- Joins a prosthetic foot to the shin tube above it, and lets the foot be tilted 7° any way and locked.
- Datum: crown of the foot's dome; heights upward.
- Foot: dome of 28 mm radius with a square pyramid, 17 mm across its top, 21 across its rounded corners, 10.5 high, faces sloping 15°. Four M8 set screws press squarely on the faces at 6.2 mm, about 13.6 kN each. The foot's flat mounting plate lies 9 mm below the crown.
- Tube: aluminium, 30 mm outside, 2 mm wall, on the same axis, permanently joined; its lower end has a 0.6 mm chamfer.
- Room: on the shortest leg the next fitting on the tube comes down to 96 mm.
- Each stride: 1.47 kN, with 197 N m toward the toe and 82 toward the heel.
- Wet shoes, sweat. 300 a year.

The bending is what matters here: 197 N m has to pass from a solid coupling into a thin tube without a sudden step. I bond the tube into a cuff outside it, so the tube needs no holes or shoulder. The cuff is 42 mm deep with a 0.1 mm glue gap. It tapers from 39 mm to 33.5 mm at its mouth, which hands the load over gradually. At its thick end the stress is 197,000 / 3,730 = 53 MPa.

The part is turned from 7075-T6 bar and anodised. The lower end is 45 mm across, a ring that takes the set screws' thrust, with a spherical seat for the dome. The pocket is milled to a 26.4 mm square so the pyramid can tilt, and 6 mm of metal separates it from the tube's end.

At 7° an unchamfered edge would touch the foot's plate. A 3 mm chamfer leaves about 0.3 mm.

CAD program (CadQuery, mm):

```python
"""Pylon receiver."""

import math
import cadquery as cq

LEAD = 0.5  # lead-in chamfers
DOME_R = 28
PYRAMID_TOP = 17
PYRAMID_H = 10.5
PYRAMID_SLOPE = 15
SET_SCREW = 8
SET_SCREW_Z = 6.2
POCKET_D, POCKET_Z, SEAT_D, LIP_D = 25, 13, 35, 39  # the lip is the hoop that takes the set screws' thrust
POCKET_W, POCKET_R = 26.4, 7  # milled square, in which the pyramid tilts 7 degrees every way
TUBE_D = 30
RECEIVER_D = 45
PYLON_SEAT, PYLON_GRIP, PYLON_GLUE, PYLON_CHAMFER = 19, 42, 0.1, 0.6  # the pylon is bonded into its receiver
CUFF_D = (39, 33.5)  # the receiver's cuff thins toward its mouth, so it hands the load to the tube by degrees


def dome_z(r):
    return math.sqrt(DOME_R**2 - r * r) - DOME_R


def set_screw_hole(d=SET_SCREW, start=1, length=20):
    """Square to the pyramid's face on +X, from just off the face outward."""
    slope = math.radians(PYRAMID_SLOPE)
    half = PYRAMID_TOP / 2 - (PYRAMID_H - SET_SCREW_Z) * math.tan(slope)
    face = cq.Plane(origin=(half, 0, SET_SCREW_Z), xDir=(0, 1, 0), normal=(math.cos(slope), 0, -math.sin(slope)))
    return cq.Workplane(face).workplane(offset=start).circle(d / 2).extrude(length)


CUFF_TOP, CUFF_R = PYLON_SEAT + PYLON_GRIP, TUBE_D / 2 + PYLON_GLUE
LIP_Z = dome_z(SEAT_D / 2)

receiver = (
    cq.Workplane("XZ")
    # From the lip up a chamfer, which clears the foot's plate, to the ring that carries the set screws.
    .moveTo(LIP_D / 2, LIP_Z)
    .lineTo(RECEIVER_D / 2, LIP_Z + (RECEIVER_D - LIP_D) / 2)
    .lineTo(RECEIVER_D / 2, POCKET_Z + 1)
    .lineTo(CUFF_D[0] / 2, PYLON_SEAT + 5)
    .lineTo(CUFF_D[1] / 2, CUFF_TOP)
    .lineTo(CUFF_R + LEAD, CUFF_TOP)
    .lineTo(CUFF_R, CUFF_TOP - 2 * LEAD)
    .lineTo(CUFF_R, PYLON_SEAT + PYLON_CHAMFER)
    .radiusArc((CUFF_R - PYLON_CHAMFER, PYLON_SEAT), PYLON_CHAMFER)
    .lineTo(0, PYLON_SEAT)
    .lineTo(0, POCKET_Z)
    .lineTo(POCKET_D / 2, POCKET_Z)
    # From the pocket's wall over the seat that the dome is drawn into.
    .lineTo(POCKET_D / 2, dome_z(POCKET_D / 2))
    .radiusArc((SEAT_D / 2, LIP_Z), DOME_R)
    .close()
    .revolve(360, (0, 0, 0), (0, 1, 0))
)

pocket = cq.Workplane("XY").rect(POCKET_W, POCKET_W).extrude(POCKET_Z, both=True).edges("|Z").fillet(POCKET_R)
receiver = receiver.cut(pocket)

for k in range(4):
    receiver = receiver.cut(set_screw_hole().rotate((0, 0, 0), (0, 0, 1), 90 * k))

result = receiver
```
